- 60,000 a year, one in each floor robot.
- Job: closes the left half of a floating bumper from below and stops the bumper lifting off the body.
- Datum: body centre and floor; angles from the nose toward the left.
- Bumper: outer radius 166, lower edge at z = 19.2, ending 4 mm behind the centre. Bosses for 2.2 mm tapping screws, 6.5 mm long, at radius 162.3 and 8°, 52° and 88°.
- Body: a ledge faces down at z = 25, out to radius 158. Below it the body reaches radius 149.
- Right-hand strip: begins 0.15 mm beyond the centreline. A groove open downward and toward this part, 2.3 mm wide and 1.3 mm deep from z = 16, runs to 6.15 mm beyond the centreline at x = -163.9.
- Cliff sensors: 9.4 × 28.6 mm, at radius 152, at 0° and 77.5°. A brush dome comes down beside the strip near 51°.
- Motion: 4 mm back, 3 mm aside.
- Load: 26 N if the robot is picked up by its bumper.

What holds the bumper down is reach under the ledge. The strip runs in to radius 153.5, 4.5 mm under it, and still leaves 4.5 mm to the body for the 3 mm sideways float. Ribs on its top rise to z = 24.5, so the bumper can lift only 0.5 mm.

It is moulded flat in ABS, 3.2 mm thick. Three screw heads sink 1.8 mm into the underside and lie flush, with 1.4 mm of plastic above each.

The inner edge steps back round the sensors and the dome. At the nose 4.3 mm stays free for the 4 mm stroke, which narrows the strip to about 5 mm there. Sideways the opening ends 17.6 mm from the centreline and the sensor 14.3 mm, so 3.3 mm stays free for the 3 mm float. An opening of 16.3 mm would leave 2 mm, and the strip would strike the sensor 1 mm too soon. The wider one still leaves 2.7 mm to the nearest screw's recess. The right-hand strip meets the same sensor when the bumper floats the other way, so its designer is asked for the same 17.6 mm. A 0.8 mm bead follows the inner edge.

At this narrow end a tongue, 2 mm wide and 1.2 mm thick, reaches 6 mm past the centreline into the other strip's groove, so this end cannot rise above the other. The mould's parting steps round it.

CAD program (OpenSCAD, mm):

```openscad
// Left bumper strip.

$fn = 96;
RIM_FN = 360;  // facets of the large radii
EPS = 0.01;
SLICE = 0.001;

DRAFT = 0.7;  // degrees
SMALL_CLEAR = 2.5;
LEDGE = 25;
RIM_R = 153.5;
BUMPER_R = 166;
BUMPER_END = 4;
BUMPER_TRAVEL = 4;
SIDE_TRAVEL = 3;
STRIP_Z = 16;
STRIP_TOP = 19.2;
STRIP_SCREW_R = 162.3;
STRIP_SCREWS = [8, 52, 88];
BEAD_W = 1.2;
BEAD_H = 0.8;
STRIP_MARKS = [28, 71];
SCALLOP_ANGLE = 51;
SCALLOP_R = 156;
SIDE_NOTCH = [61, 84.6];
SIDE_NOTCH_R = 160.7;
// the left strip's tongue lies in the right strip
LAP_X = -163.9;
LAP_L = 6;
LAP_W = 2;
LAP_T = 1.2;
CLIFF_R = 152;
CLIFF_L = 28.6;
CLIFF_W = 9.4;

// A place so many degrees from the nose toward the right.
function on_rim(angle, r) = [-r * cos(angle), r * sin(angle)];

module span(x0, x1, y0, y1, corner = 0) {
    offset(r = corner) offset(delta = -corner)
        translate([x0, y0]) square([x1 - x0, y1 - y0]);
}

// A convex outline from height root to height tip, narrowing by the draft.
module drafted(root, tip) {
    hull() {
        translate([0, 0, root > tip ? root - SLICE : root])
            linear_extrude(SLICE) children();
        translate([0, 0, tip > root ? tip - SLICE : tip])
            linear_extrude(SLICE)
                offset(delta = -abs(tip - root) * tan(DRAFT)) children();
    }
}

module holes(d, places, z0, z1) {
    for (place = places)
        translate([place[0], place[1], z0]) cylinder(d = d, h = z1 - z0);
}

STRIP_HOLES = [for (angle = STRIP_SCREWS) on_rim(angle, STRIP_SCREW_R)];

// What lies inside the right strip, that is the body, the cliff sensors and
// the brush's dome, with room for the bumper's float.
module strip_opening(more, root, tip) {
    turn = more / SIDE_NOTCH_R * 180 / PI;
    nose_y = CLIFF_L / 2 + SIDE_TRAVEL + 0.3 + more;

    drafted(root, tip) circle(RIM_R + more, $fn = RIM_FN);
    drafted(root, tip) intersection() {
        polygon([[0, 0], on_rim(SIDE_NOTCH[0] - turn, 200), on_rim(SIDE_NOTCH[1] + turn, 200)]);
        circle(SIDE_NOTCH_R + more, $fn = RIM_FN);
    }
    drafted(root, tip)
        span(-CLIFF_R - CLIFF_W / 2 - BUMPER_TRAVEL - 0.3 - more, 0, -nose_y, nose_y, 2 + more);
    drafted(root, tip)
        translate(on_rim(SCALLOP_ANGLE, SCALLOP_R - 22)) circle(22 + more, $fn = 2 * $fn);
}

// The right half's extent, with a slanted end beside the rim.
module half_extent(root, tip) {
    end = BUMPER_END - 0.7;
    slant = [end + 3, BUMPER_R - 3 - RIM_R];
    drafted(root, tip) span(-170, -3, 0.15, 170);
    drafted(root, tip)
        polygon([[-3 - slant[0], RIM_R - slant[1]], [end, BUMPER_R - 3], [end, 170], [-3 - slant[0], 170]]);
}

// these ribs run under the chassis's ledge
module guide() {
    root = STRIP_TOP - EPS;
    tip = LEDGE - 0.5;
    difference() {
        intersection() {
            drafted(root, tip) circle(RIM_R + 1.8, $fn = RIM_FN);
            union() {
                drafted(root, tip) span(-160, -100, 29, 106);
                drafted(root, tip) span(-13, -3.5, 150, 160);
            }
        }
        translate([0, 0, root - EPS])
            cylinder(r1 = RIM_R, r2 = RIM_R + (tip - root) * tan(DRAFT), h = tip - root + 2 * EPS, $fn = RIM_FN);
    }
}

module strip_half() {
    foot = STRIP_Z - BEAD_H;
    difference() {
        union() {
            difference() {
                intersection() {
                    union() {
                        rotate_extrude($fn = RIM_FN)
                            polygon([
                                [0, STRIP_Z], [BUMPER_R - 0.8, STRIP_Z], [BUMPER_R - 0.03, STRIP_Z + 0.8],
                                [BUMPER_R, STRIP_TOP], [0, STRIP_TOP]
                            ]);
                        strip_opening(BEAD_W, STRIP_Z + EPS, foot);  // the bead round the inner edge
                    }
                    half_extent(STRIP_TOP + EPS, foot - EPS);
                }
                strip_opening(0.05, foot - EPS, STRIP_TOP + EPS);
            }
            guide();
        }
        holes(4.6, STRIP_HOLES, STRIP_Z - 1, STRIP_Z + 1.8);
        holes(SMALL_CLEAR, STRIP_HOLES, STRIP_Z, STRIP_TOP + 1);
        for (angle = STRIP_MARKS)
            translate(concat(on_rim(angle, STRIP_SCREW_R + 1), [STRIP_Z - EPS]))
                cylinder(r1 = 1.1 + (0.3 + EPS) * tan(30), r2 = 1.1, h = 0.3 + EPS);
    }
}

union() {
    mirror([0, 1, 0]) strip_half();
    translate([LAP_X - LAP_W / 2, -1, STRIP_Z]) cube([LAP_W, LAP_L + 1, LAP_T]);
}
```
